- Half of a toy robot's right boot with its shin, on the side toward the other leg. It closes against an outer half on an upright seam that runs fore and aft.
- Datum: the floor under the ankle, in the seam. "In" is toward the other leg.
- Ankle pin 2 × 12 at height 25, carrying a leg bar 3.5 thick, centred 1.2 in. A second such pin 10 ahead carries a rod 1.2 thick, centred 5.4 in. Both swing 8.6° each way in the shin.
- Axles 2 × 20 at height 4.9, 14 ahead and 18 behind; rollers 10 mm across, hubs 11.4 long, centred on the seam.
- Pawls on 2.2 mm pegs from the outer half, 22 ahead and 10 behind at height 7.9; hubs 4.6 long, centred 4.45 out.
- Screws 2.3 × 8 into the outer half's bosses, 4.6 across: 30 ahead at height 9.5 and 13 behind at height 18.5, both ending 5 out; 9.4 behind at height 32.5, ending 1 in.
- A toe insert, glued to the outer half, fills a window over the toe that reaches about 15 to each side of the seam. Its flange, 1.1 thick, lies behind the wall, up to 1.4 past the window.
- Room: at most 23 in; the top stays under a plane at height 55 in the seam, falling inward by 43°.
- Load: a 0.34 N m twist, so 34 N at each ankle pin.
- 200,000 a year. The outside is in full view.

With the seam upright along the boot, all the pins lie along the mould's pull. Each seat is then a plain blind hole, and the half needs no slides. It is injection moulded in ABS.

- **Walls:** 1.6 mm, but 1.4 mm in the shin, where bar and rod need room to swing. The ringed disc on the ankle is cored out from the seam side, round the ankle pin's boss and web. Solid, it would be nearly 3 mm thick at its middle and about 4 mm at its upper edge, and likely to show sink marks. The core leaves 1.6 to 2 mm, and 2.4 mm under the narrow raised ring. That boss and those of the other pins and pegs are solid where they meet the outer wall, and over 4 mm thick, so they may still leave marks. So may the collar round the shin, which is solid and about 3.1 mm thick, and the rim round the sole, at 2.5 mm. If the first mouldings show any, the mould must be given a fine texture on the outside to hide them.
- **Bosses:** each ends 0.2 mm beside what runs on its pin, so no spacers are needed. If this half alone took the 34 N at the ankle, its seat of 2 × 4.1 mm would see about 4 MPa. Webs tie the bosses to sole and roof.
- **Pawls:** two bosses reach across the seam and take the tips of the outer half's pegs, which holds the pegs at both ends.
- **Screws:** they enter from this side, which faces the other leg and is seen least. Three sleeves, at toe, collar and heel, fit over the outer half's bosses and line up the seam.
- **Top:** cut at 43° from height 53 in the seam, under the pelvis.

The part in CadQuery (millimetres):

```python
"""Right boot inner. The origin is the brief's datum, with X to the rear and Y up.
The half is drawn toward -Z and mirrored at the end, so that +Z is in."""

import math
import cadquery as cq

WALL, RIB, DRAFT = 1.6, 1.2, 1
END_PLAY = 0.2
PEG_D = 2.2
SCREW_D = 2.3
BOSS_D = 4.6
WELL_D, TUBE_D, SEAT = 4.8, 7.2, 1.5  # the well for a screw's head, the sleeve round it, and its floor
SHORT_PIN = 12
LONG_PIN = 20
PIN_SEAT_D = 2.04
PIN_BOSS_D = 4
BOOT_X = 23.5
SHOE_ROWS = ((-44.5, 2.8, 2.8), (-43, 8.5, 9.5), (-38.5, 15.2, 15.8), (-31, 19.8, 19.8), (-23, 21.3, 21.2), (-14, 19.2, 21.5),
             (-5, 15.5, 21.5), (10, 14.5, 21.4), (21, 13, 18.5), (27, 9, 11), (29, 2.8, 2.8))
SHOE_FULL, SHOE_Y = 2.5, 4
SOLE_Y, SOLE_TOP, SOLE_RIM = 0.6, 5.3, 0.9
ANKLE_ROWS = ((8, -13, 18, 14), (15, -18, 22.5, 18.3), (22, -20, 22.5, 19.5), (29, -18.3, 20, 17.8), (34, -14.3, 15.5, 13.6), (37.3, -8.5, 9, 7))
ANKLE_FULL, ANKLE_PLATE_HIGH = 2.3, 0.6
ANKLE_PLATE = ((16, 9.5), (36, 3.8))  # over the instep: its half width at two heights
DISC_AT = (1.5, 23.5)  # the ringed disc on each side of the ankle, and its profile
DISC = ((0, 8), (10.2, 8), (10, 15), (8, 19.3), (6.5, 20.4), (4.6, 20.6), (4.1, 21.3), (2.9, 21.3), (2.4, 20.7), (0, 20.7))
DISC_ROOM = ((0, 8), (8.1, 8), (8, 15.5), (6.7, 18.2), (5.9, 18.8), (0, 19.1))  # the disc's core, a wall's thickness inside; it clears the screws' sleeves
SHIN_ROWS = ((28, -10.3, 10.3, 8.9), (40, -10.2, 10.2, 8.8), (52, -10.1, 10.1, 8.7), (66, -10, 10, 8.6))
SHIN_FULL, SHIN_TOP, SHIN_SLANT, SHIN_TIP = 2.8, 53, 43, 60.4
COLLAR = (33, 37.6, 1.7)  # round the shin: from, to, height
TOE = ((0, -26, 0), (5.4, -25.7, 0.6), (7, -13, 5), (15.2, -3.2, 0.8), (8, 1.2, 14), (0, 1.8, 30))  # one half, on the toe's slope
BOOT_SCREWS = ((-30, 9.5, 5), (9.4, 32.5, -1), (13, 18.5, 5))  # x, y, joint: at toe, collar and heel
ROLLERS, AXLE_Y = (-14, 18), 4.9
TYRE_WIDTH = 6
RATCHET_WIDTH = 2.7
PAWL_AT, PAWL_Z = (-8, 3), 4.45  # from the axle
PAWL_HUB = 4.6
HIP_Z = 90
LEG_LENGTH = 65
ROD_OFFSET = -10
ANKLE_Y = HIP_Z - LEG_LENGTH
BAR_X, BAR_THICK = 22.3, 3.5  # middle and thickness of each layer
ROD_X = 18.1
ROD_THICK = 1.21
ANKLE_PINS = ((0, BAR_X - BOOT_X, BAR_THICK), (ROD_OFFSET, ROD_X - BOOT_X, ROD_THICK))  # in the boot: x, z, width of what hangs on it
TOE_VIEW = cq.Location(cq.Plane(origin=(0, 0, 0), xDir=(0, 0, 1), normal=(-1, 1, 0)))


def both(half):
    """A whole outline from its right half, which starts and ends on the middle line."""
    return half + tuple((-x, y, r) for x, y, r in half[-2:0:-1])


def outline(corners, grow=0, z=0):
    """The closed wire through corners that run anticlockwise, moved outward by grow."""
    points, arcs, edges = [cq.Vector(x, y, z) for x, y, _ in corners], [], []
    for k, (*_, r) in enumerate(corners):
        come, go = (points[k] - points[k - 1]).normalized(), (points[(k + 1) % len(points)] - points[k]).normalized()
        turn = math.atan2(come.cross(go).z, come.dot(go))
        outward = cq.Vector(come.y + go.y, -come.x - go.x, 0).normalized()
        corner = points[k] + outward * (grow / math.cos(turn / 2))
        r = r and max(r + grow * math.copysign(1, turn), 0.2)
        back = r * abs(math.tan(turn / 2))
        middle = corner - outward * math.copysign(r / math.cos(turn / 2) - r, turn)
        arcs.append((r, corner - come * back, middle, corner + go * back))
    for (r, start, middle, end), following in zip(arcs, arcs[1:] + arcs[:1]):
        if r:
            edges.append(cq.Edge.makeThreePointArc(start, middle, end))
        edges.append(cq.Edge.makeLine(end, following[1]))
    return cq.Wire.assembleEdges(edges)


def prism(x0, x1, y0, y1, z0, z1, draft=DRAFT, grow=0):
    """An oblong drawn from z0 to z1. It narrows on the way by the draft, or widens if that is negative."""
    wide, high = x1 - x0 + 2 * grow, y1 - y0 + 2 * grow
    less = 2 * abs(z1 - z0) * math.tan(math.radians(draft))
    return (
        cq.Workplane("XY", origin=((x0 + x1) / 2, (y0 + y1) / 2, z0))
        .rect(wide, high)
        .workplane(offset=z1 - z0)
        .rect(wide - less, high - less)
        .loft(ruled=True)
    )


def rib(x0, x1, y0, y1, z0, z1):
    """A rib with its free edge at z0, which thickens toward its root."""
    return prism(x0, x1, y0, y1, z0, z1, -0.6)


def turned(x, y, profile):
    """A body of revolution about an axis along Z, from points (radius, height)."""
    plane = cq.Plane(origin=(x, y, 0), xDir=(0.8, 0.6, 0), normal=(0.6, -0.8, 0))
    return cq.Workplane(plane).polyline(profile).close().revolve(360, (0, 0, 0), (0, 1, 0))


def post(x, y, d, z0, z1, draft=0.6):
    """A round boss of diameter d at z0, which widens toward z1 by the draft."""
    root = d / 2 + abs(z1 - z0) * math.tan(math.radians(draft))
    return turned(x, y, [(0, z0), (d / 2, z0), (root, z1), (0, z1)])


def bore(x, y, d, z0, z1, lead=0.3, draft=0):
    """A hole from z0 to z1, with a lead-in at z0."""
    way, end = math.copysign(1, z1 - z0), d / 2 - abs(z1 - z0) * math.tan(math.radians(draft))
    return turned(x, y, [(0, z0), (d / 2 + lead, z0), (d / 2, z0 + way * lead), (end, z1), (0, z1)])


def stations(rows, inset):
    """Evenly spaced sections (y, x0, x1, depth) on a smooth curve through the rows, moved square to the surface by inset."""
    rows = [row if len(row) == 4 else (row[0], -row[1], row[1], row[2]) for row in rows]
    steps = [math.hypot(b[0] - a[0], (b[2] - b[1] - a[2] + a[1]) / 2) for a, b in zip(rows, rows[1:])]
    rates = [[(v - u) / h for u, v in zip(a, b)] for a, b, h in zip(rows, rows[1:], steps)]
    slopes = [[(p * k + q * h) / (h + k) for p, q in zip(a, b)] for a, b, h, k in zip(rates, rates[1:], steps, steps[1:])]
    slopes = [[1.5 * p - q / 2 for p, q in zip(rates[0], slopes[0])], *slopes, [1.5 * p - q / 2 for p, q in zip(rates[-1], slopes[-1])]]
    count = len(rows) * 3 // 2
    for i in range(count + 1):
        t, k = sum(steps) * i / count, 0
        while k < len(steps) - 1 and t > steps[k]:
            t, k = t - steps[k], k + 1
        h, t = steps[k], t / steps[k]
        cubics = [(a, p * h, 3 * (b - a) - (2 * p + q) * h, 2 * (a - b) + (p + q) * h)
                  for a, b, p, q in zip(rows[k], rows[k + 1], slopes[k], slopes[k + 1])]
        y, x0, x1, depth = (a + t * (b + t * (c + t * d)) for a, b, c, d in cubics)
        dy, dx0, dx1, dz = (b + t * (2 * c + 3 * t * d) for _, b, c, d in cubics)
        swell = (dx1 - dx0) / 4 + dz / 2
        shift = inset * swell / math.hypot(dy, swell)
        left, right, deep = ((shift * rate - inset * math.hypot(dy, rate)) / dy for rate in (-dx0, dx1, dz))
        yield y + shift, x0 - left, x1 + right, depth + deep


def skin(rows, full, inset, lean=0.04):
    """Half of a smooth body along Y, inset from its outer surface. full: 2 is an ellipse, 3 nearly square.
    Its walls lean in from the parting for draft, and it reaches a little past the parting."""
    past, wires = 0.6 + inset / 8, []
    turns = [k * math.pi / 12 for k in range(13)]
    unit = []
    for t in turns:
        size = (abs(math.cos(t)) ** full + abs(math.sin(t)) ** full) ** (1 / full)
        unit.append((math.cos(t) / size, math.sin(t) / size))
    for y, x0, x1, depth in stations(rows, inset):
        half, high = (x1 - x0) / 2, -(depth + past)
        points = [cq.Vector(x0 + half * (1 + u * (1 - lean * v)), y, high * v + past) for u, v in unit]
        ends = [cq.Vector(-lean * half, 0, way * high) for way in (1, -1)]
        curve = cq.Edge.makeSpline(points, tangents=ends, parameters=turns, scale=False)
        wires.append(cq.Wire.assembleEdges([curve, cq.Edge.makeLine(points[-1], points[0])]))
    curved, flat, *caps = cq.Solid.makeLoft(wires).Faces()
    shell = cq.Shell.makeShell([curved, cq.Face.makeFromWires(flat.outerWire()), *caps])
    return cq.Workplane(obj=cq.Solid.makeSolid(shell).fix())


def shoe_skin(inset):
    return skin(SHOE_ROWS, SHOE_FULL, inset).rotate((0, 0, 0), (0, 0, 1), -90).translate((0, SHOE_Y, 0))


def ridge(x0, x1, y0, y1):
    """An oblong carried through a half shell, with the draft of something that stands out."""
    return prism(x0, x1, y0, y1, 2, -38, DRAFT, 0.3)


def pin_seat(x, y, z0, z1):
    """A hole that a steel pin slips into; it has its size at the bottom."""
    return bore(x, y, PIN_SEAT_D + 2 * abs(z1 - z0) * math.tan(math.radians(0.6)), z0, z1, draft=0.6)


def tube(x, y, joint):
    """The sleeve round a screw's well. It reaches over the tip of the boss, and so locates the two shells."""
    return post(x, y, TUBE_D, joint + 1, -36)


def well(x, y, joint):
    """The room for driver, screw head, shank and the tip of the boss."""
    tip, shank, head = BOSS_D / 2 + 0.1, SCREW_D / 2 + 0.1, WELL_D / 2
    profile = ((0, -1.01), (tip + 0.3, -1.01), (tip, -0.7), (tip, 0), (shank, 0), (shank, SEAT), (head, SEAT), (head + 0.48, SEAT + 40),
               (0, SEAT + 40))
    return turned(x, y, [(r, joint - h) for r, h in profile])


def boot_bounds(inset):
    return prism(-60, 60, SOLE_Y, 90, 2, -38, 0.6, -inset)


def over_shin():
    """What lies above the shin's slanted top, which follows the pelvis."""
    slope = math.tan(math.radians(SHIN_SLANT))
    corners = [(SHIN_TOP - 11 * slope, -11), (SHIN_TIP, (SHIN_TIP - SHIN_TOP) / slope), (SHIN_TIP, 11), (70, 11), (70, -11)]
    return cq.Workplane("YZ", origin=(-14, 0, 0)).polyline(corners).close().extrude(28)


def over_instep():
    """The room of the plate on the ankle's front, which widens downward."""
    (low, wide), (high, narrow) = ANKLE_PLATE
    corners = [(low, 2), (high, 2), (high, -narrow), (low, -wide)]
    return cq.Workplane("YZ", origin=(-30, 0, 0)).polyline(corners).close().extrude(25)


def toe_prism(z0=24, z1=50):
    grow = 0.2 * DRAFT
    less = (z1 - z0) * math.tan(math.radians(DRAFT))
    wires = [outline(both(TOE), grow, z0), outline(both(TOE), grow - less, z1)]
    return cq.Workplane(obj=cq.Solid.makeLoft(wires, True).moved(TOE_VIEW))


def boot_room(inset):
    room = (
        shoe_skin(inset)
        .union(skin(ANKLE_ROWS, ANKLE_FULL, inset))
        .union(skin(SHIN_ROWS, SHIN_FULL, inset - 0.2))  # a thinner wall leaves room for the swing of bar and rod
        .union(turned(*DISC_AT, [(r, -z) for r, z in DISC_ROOM]))  # against sink marks on the disc
        .intersect(boot_bounds(inset))
    )
    # windows for the toe insert and the two rollers
    room = room.union(toe_prism().cut(cq.Workplane("XY", origin=(-60, -30, -30)).box(60, 34, 60, centered=False)))
    reach = TYRE_WIDTH / 2 + RATCHET_WIDTH + END_PLAY
    for x in ROLLERS:
        room = room.union(prism(x - 4.9, x + 4.9, -1, 3.2, 1, -reach))
    return room


def boot_form():
    return (
        shoe_skin(0)
        .union(shoe_skin(-SOLE_RIM).intersect(ridge(-60, 60, -30, SOLE_TOP)))
        .union(skin(ANKLE_ROWS, ANKLE_FULL, 0))
        .union(skin(ANKLE_ROWS, ANKLE_FULL, -ANKLE_PLATE_HIGH).intersect(over_instep()))
        .union(skin(SHIN_ROWS, SHIN_FULL, 0))
        .union(skin(SHIN_ROWS, SHIN_FULL, -COLLAR[2]).intersect(ridge(-20, 20, *COLLAR[:2])))
        .union(turned(*DISC_AT, [(r, -z) for r, z in DISC]))
        .intersect(boot_bounds(0))
        .cut(over_shin())
    )


def boot_fittings():
    """Ribs and bosses that stand in the room; some reach past the parting."""
    # each pin's boss ends beside what runs on the pin
    layers = [(x, ANKLE_Y, middle, thick, SHORT_PIN) for x, middle, thick in ANKLE_PINS]
    layers += [(x, AXLE_Y, 0, TYRE_WIDTH + 2 * RATCHET_WIDTH, LONG_PIN) for x in ROLLERS]
    pins = [(x, y, middle - (thick / 2 + END_PLAY), middle - (length / 2 + 0.1)) for x, y, middle, thick, length in layers]
    pawls = [(x + PAWL_AT[0], AXLE_Y + PAWL_AT[1], PAWL_Z - (PAWL_HUB / 2 + END_PLAY)) for x in ROLLERS]
    ribs = [post(x, y, PIN_BOSS_D, z, -30) for x, y, z, *_ in pins + pawls]
    # webs tie the bosses to the sole, and the rod's boss to the ankle's roof
    webs = zip(pins + pawls, (RIB / 2, RIB / 2, 1.5, 1.5, 0.8, 0.8), (0.2, 38, 0.2, 0.2, 0.2, 0.2))
    for (x, y, z, *_), half, end in webs:
        ribs.append(rib(x - half, x + half, min(y, end), max(y, end), min(z, 0) - 0.3, -30))
    ribs += [tube(*at) for at in BOOT_SCREWS]
    holes = [pin_seat(*pin) for pin in pins]
    holes += [bore(x, y, PEG_D, z, 0) for x, y, z in pawls]

    fittings = ribs[0]
    for body in ribs[1:]:
        fittings = fittings.union(body)
    for hole in holes:
        fittings = fittings.cut(hole)
    return fittings


# the form is hollowed to its room and cut off at the parting
beyond = cq.Workplane("XY", origin=(-99, -99, 0)).box(198, 349, 40, centered=False)
fittings = boot_fittings()
part = (
    boot_form()
    .cut(beyond)
    .cut(boot_room(WALL).cut(fittings))
    .union(fittings.intersect(beyond))
)
for at in BOOT_SCREWS:
    part = part.cut(well(*at))

result = part.mirror("XY")
```
